- One layer of a servo motor's stator core, which is 50 mm long. 20,000 cores are needed a year.
- Inside it turns a ten-pole rotor, 77 mm across.
- Outside, an aluminium frame with a bore of 117.79 ±0.012 mm is shrunk on. The fit alone must hold 24.9 N m with the frame at 110 °C.
- Twelve teeth each carry a coil of 26 turns of wire, 1.58 mm over its enamel, laid on film 0.25 mm thick.
- The winder's needle needs 5 mm clear between neighbouring coils.
- End insulators locate on each tooth by two 2 mm pegs, at radius 55.6 mm and 3 mm either side of the tooth's middle.
- The field alternates at up to 250 Hz.

The layer must hold full slots and still let a needle in. With the ring closed, about 1.2 mm remains between coils. So the die shears the yoke behind every slot as far as a 1 mm eye, and leaves a 0.5 mm web as a hinge. Opened by 15 degrees a hinge, the stack gives the needle its 5 mm. One cut runs over a small vee; there the chain is broken open, and the vee aligns it again for welding.

Stamping in M400-50A suits millions of pieces. Sheet of 0.5 mm makes the core in 100 layers, where 0.35 would lose less but take 143.

The outside is 118 mm, which gives 0.21 mm of nominal interference. Shallow grooves in the rim keep hinges and weld off the frame. The 78.4 mm bore leaves a 0.7 mm air gap. Teeth are 9 mm wide, with 3.5 mm slot mouths, and their peg holes are 2.1 mm.

The part in build123d (millimetres):

```python
"""Stator lamination. One layer of the core: a chain of twelve hinged teeth. Opened by 15 degrees at each hinge, the stack leaves 5 mm between the coils for the winder's needle."""

import math
from build123d import *

SLOTS = 12
SHEET = 0.5
STATOR_D = 118
STATOR_BORE = 78.4
TOOTH_W, TIP_BACK, SLOT_FLOOR, SLOT_MOUTH, SLOT_R = 9, 40.5, 52.8, 3.5, 0.5
HINGE_W, HINGE_EYE, HINGE_RELIEF, HINGE_RELIEF_R = 0.5, 1, 0.3, 2.5  # a web between an eye and a groove in the rim
JOINT_ANGLE, JOINT_TONGUE = 255, (55.8, 0.9, 1.2)  # where the chain is broken open and closes again, on a vee: its radius, half width and height
CUT_W = 0.01  # the yoke is sheared and pushed back flush, so that its faces touch; drawn as a hairline
CORE_PEGS = [(55.6, -3), (55.6, 3)]
PEG_D = 2
PEG_PLAY = 0.1


def tan(degrees):
    return math.tan(math.radians(degrees))


def polar(r, degrees):
    return (r * math.cos(math.radians(degrees)), r * math.sin(math.radians(degrees)))


def turned(point, degrees):
    c, s = polar(1, degrees)
    return (point[0] * c - point[1] * s, point[0] * s + point[1] * c)


HALF_PITCH = 180 / SLOTS
TOOTH_ANGLES = [k * 360 / SLOTS for k in range(SLOTS)]
EYE_R = STATOR_D / 2 - HINGE_RELIEF - HINGE_W - HINGE_EYE / 2


def stator_blank():
    """A layer with its slots, eyes and peg holes, before the yoke is sheared."""
    mouth = TIP_BACK * tan(HALF_PITCH) - SLOT_MOUTH / 2 / math.cos(math.radians(HALF_PITCH))
    side = [turned(p, -HALF_PITCH) for p in ((TIP_BACK, mouth), (TIP_BACK, TOOTH_W / 2), (SLOT_FLOOR, TOOTH_W / 2))]
    side = [(STATOR_BORE / 2 - 2, -SLOT_MOUTH / 2), *side]
    with BuildSketch(mode=Mode.PRIVATE) as slot:
        Polygon(*side, (SLOT_FLOOR / math.cos(math.radians(HALF_PITCH)), 0), *[(x, -y) for x, y in side[::-1]], align=None)
        fillet(slot.vertices().filter_by(lambda v: abs(v.Y) > SLOT_MOUTH), SLOT_R)
    with BuildSketch(mode=Mode.PRIVATE) as blank:
        Circle(STATOR_D / 2)
        Circle(STATOR_BORE / 2, mode=Mode.SUBTRACT)
        with PolarLocations(0, SLOTS, HALF_PITCH):
            add(slot.sketch, mode=Mode.SUBTRACT)
        with PolarLocations(STATOR_D / 2 - HINGE_RELIEF + HINGE_RELIEF_R, SLOTS, HALF_PITCH):  # hinges and weld keep off the frame; the shrinking jig clocks the core by these grooves
            Circle(HINGE_RELIEF_R, mode=Mode.SUBTRACT)
        with PolarLocations(EYE_R, SLOTS, HALF_PITCH):
            Circle(HINGE_EYE / 2, mode=Mode.SUBTRACT)
        with PolarLocations(0, SLOTS), Locations(*CORE_PEGS):
            Circle((PEG_D + PEG_PLAY) / 2, mode=Mode.SUBTRACT)
    return blank.sketch


def yoke_cuts():
    """From each slot to the eye of its hinge; the joint's runs over a vee."""
    middle, half, height = JOINT_TONGUE
    vee = [(middle - half, 0), (middle, height), (middle + half, 0)]
    return [[turned(point, angle) for point in ((SLOT_FLOOR + 1, 0), *(vee if angle == JOINT_ANGLE else ()), (EYE_R - HINGE_EYE / 4, 0))] for angle in [tooth + HALF_PITCH for tooth in TOOTH_ANGLES]]


with BuildPart() as lamination:
    with BuildSketch():
        add(stator_blank())
        for cut in yoke_cuts():
            across = Vector(turned(cut[0], 90)).normalized() * CUT_W / 2
            Polygon(*[Vector(point) - across for point in cut], *[Vector(point) + across for point in cut[::-1]], align=None, mode=Mode.SUBTRACT)
    extrude(amount=SHEET)

result = lamination.part
```
